An oil-mist cabinet, 838 mm wide outside and under 2.3 kPa of suction, needs one end closed together with the adjoining half of its back. Take the middle of the end's lower outside edge as datum, x toward the back, z up. The flat front wall stops 40 mm short of the corner. The other half of the back arrives 762 mm from this end and has a flange turned 30 mm into the cabinet for welding. The roof's underside is at z 1517, with a 3 mm radius inside its lip. A duct collar, 303 mm outside, enters at x 210, z 261. A starter box hangs on four M6 press-in studs at x -60 and 280, z 791 and 1061, with an earth stud at x 45, z 1106; all need 6 mm holes. Separate stiffeners are welded on inside. The joints must hold oil. 120 are needed a year.

One sheet makes both faces, so the rear corner is a fold and cannot leak. I use 2 mm S235, which seal-welds well and leaves the suction to the stiffeners. It is laser cut, so the collar and stud holes come out in the same setting as the outline, then folded.

The front edge returns 40 mm to meet the door wall in its own plane, away from the corner. The back runs 762 mm and ends in a 30 mm inward flange. Laid against its neighbour's flange, this gives a standing seam that also stiffens the middle of the back.

The sheet is just over 1516 mm high, so its top edge seats in the radius of the roof's lip. The duct hole is 303.4 mm, which leaves 0.2 mm all round the collar for welding.

The part in CadQuery (millimetres):

```python
"""Inlet wall."""

from math import sqrt
import cadquery as cq

WIDTH = 838
LENGTH = 1524  # two filter bays
BASE_Z, ROOF_Z = 305, 1829
WALL, ROOF_T = 2, 3
FIT_UP = 1  # gap at each side of a part that is welded between two walls, or over them
WALL_FOOT = BASE_Z + 2 * WALL
WALL_TOP = ROOF_Z - 2 * ROOF_T + sqrt(ROOF_T**2 - (ROOF_T - FIT_UP) ** 2)  # the roof centres itself on the walls by the radius of its lip
WALL_RETURN, SEAM = 40, 30  # fold on the door side, standing seam in the back
SLIP = 0.2
INLET_D = 303
INLET_X = 210
INLET_Z = 570
STARTER_X = 110
STARTER_Z = 1225
STARTER_STUDS = [(u, v) for u in (-170, 170) for v in (-125, 145)]
SITE_STUD = (65, 190)  # stands in the cabinet's wall and passes the box, so the supply's earth bonds both
STUD_HOLE = 6


def drill(places, d, reach=10):
    """Round holes through all that lies within reach of the plane."""
    return cq.Workplane("XZ").pushPoints(places).circle(d / 2).extrude(reach, both=True)


def wall_sheet():
    """An end wall with half of the back; the origin is the middle of its lower outside edge."""
    x, y = WIDTH / 2, LENGTH / 2
    bend = 2 * WALL  # outside radius; inside radii are one thickness
    return (
        cq.Workplane("XY")
        .moveTo(-x, -WALL_RETURN)
        .lineTo(-x, -bend)
        .tangentArcPoint((bend, bend))
        .lineTo(x - bend, 0)
        .tangentArcPoint((bend, -bend))
        .lineTo(x, -y + bend)
        .tangentArcPoint((-bend, -bend))
        .lineTo(x - SEAM, -y)
        .lineTo(x - SEAM, -y + WALL)
        .lineTo(x - bend, -y + WALL)
        .tangentArcPoint((WALL, WALL))
        .lineTo(x - WALL, -bend)
        .tangentArcPoint((-WALL, WALL))
        .lineTo(-x + bend, -WALL)
        .tangentArcPoint((-WALL, -WALL))
        .lineTo(-x + WALL, -WALL_RETURN)
        .close()
        .extrude(WALL_TOP - WALL_FOOT)
    )


result = (
    wall_sheet()
    .cut(drill([(INLET_X, INLET_Z - WALL_FOOT)], INLET_D + 2 * SLIP))
    .cut(drill([(STARTER_X - u, STARTER_Z + v - WALL_FOOT) for u, v in (*STARTER_STUDS, SITE_STUD)], STUD_HOLE))
)
```
